A disc 240 mm across and 8 thick lifts fat from water, and two rubber blades wipe its faces. This trough carries the blades and leads the fat away at a 6° fall. Its high end is 54 mm from the disc's axis, measured along the slope, with its floor 8 mm above a line of the same slope through the axis; the disc's rim runs in it. The blade piece, 78 long and 51 wide, lies on the floor, and the blades need about 7 mm beside each disc face to bend down. The trough passes a wall window 60 wide and 22 high, 134 mm from the axis, and must drip into a box that spans 142 to 290 mm from it, whose handle crosses at 216. It moves 3 mm along the slope for adjustment. Studs welded to its floor afterwards, four M4 above and one M5 below, hold the blades and the trough itself. We build 1,500 a year.

The trough is an open channel that can be wiped clean, folded from 1.5 mm 304 after laser cutting. It is 58 wide outside: 1 mm clear at each side of the window, and 55 inside for the 51 mm blade piece. The sides stand 16 mm above the floor, 17.5 overall, so the tilted channel still slides through the 22 mm window.

A slot 22 wide, open at the high end, lets the disc in and leaves 7 mm beside each face for the blades. The disc's rim reaches about 66 mm along the channel; the slot is 70 long, which covers the 3 mm of adjustment and 1 mm more.

At 122 mm long, the low end lies about 176 mm from the axis. That is 34 mm inside the near edge of the box and about 36 mm short of its handle, an 8 mm rod.

The model, in OpenSCAD:

```openscad
/*
Trough, drawn level. The origin is on top of its floor, in the middle of its high end; the low end lies toward -x.

It slides in until the blade piece meets the disc's rim; the low end of its slot then stands 67 above the water at rest.
*/

$fn = 96;

T = 1.5;
DISC_D = 240;
TROUGH_W = 58;
TROUGH_H = 16;
TROUGH_L = 122;
TROUGH_FROM = 54;
TROUGH_RISE = 8;
TROUGH_SLOT = 22;
SHELF_ADJUST = 3;
SLOT_L = round(sqrt(pow(DISC_D / 2, 2) - pow(TROUGH_RISE, 2))) - TROUGH_FROM;

eps = 0.01;

// Solid section up to the given top, with its two lower corners rounded.
module channel(width, bottom, radius, top = TROUGH_H) {
    hull() {
        for (side = [-1, 1])
            translate([side * (width / 2 - radius), bottom + radius])
                circle(r = radius);
        translate([-width / 2, bottom + radius])
            square([width, top - bottom - radius]);
    }
}

// folded sheet, with an inside radius of one thickness at each corner
module trough() {
    translate([-TROUGH_L, 0, 0])
        rotate([90, 0, 90])
            linear_extrude(height = TROUGH_L)
                difference() {
                    channel(TROUGH_W, -T, 2 * T);
                    channel(TROUGH_W - 2 * T, 0, T, TROUGH_H + eps);
                }
}

module slot() {
    translate([0, 0, -T - eps])
        linear_extrude(height = T + 2 * eps)
            offset(r = 2)
                offset(delta = -2)
                    square([2 * (SLOT_L + SHELF_ADJUST + 1), TROUGH_SLOT], center = true);
}

difference() {
    trough();
    slot();
}
```
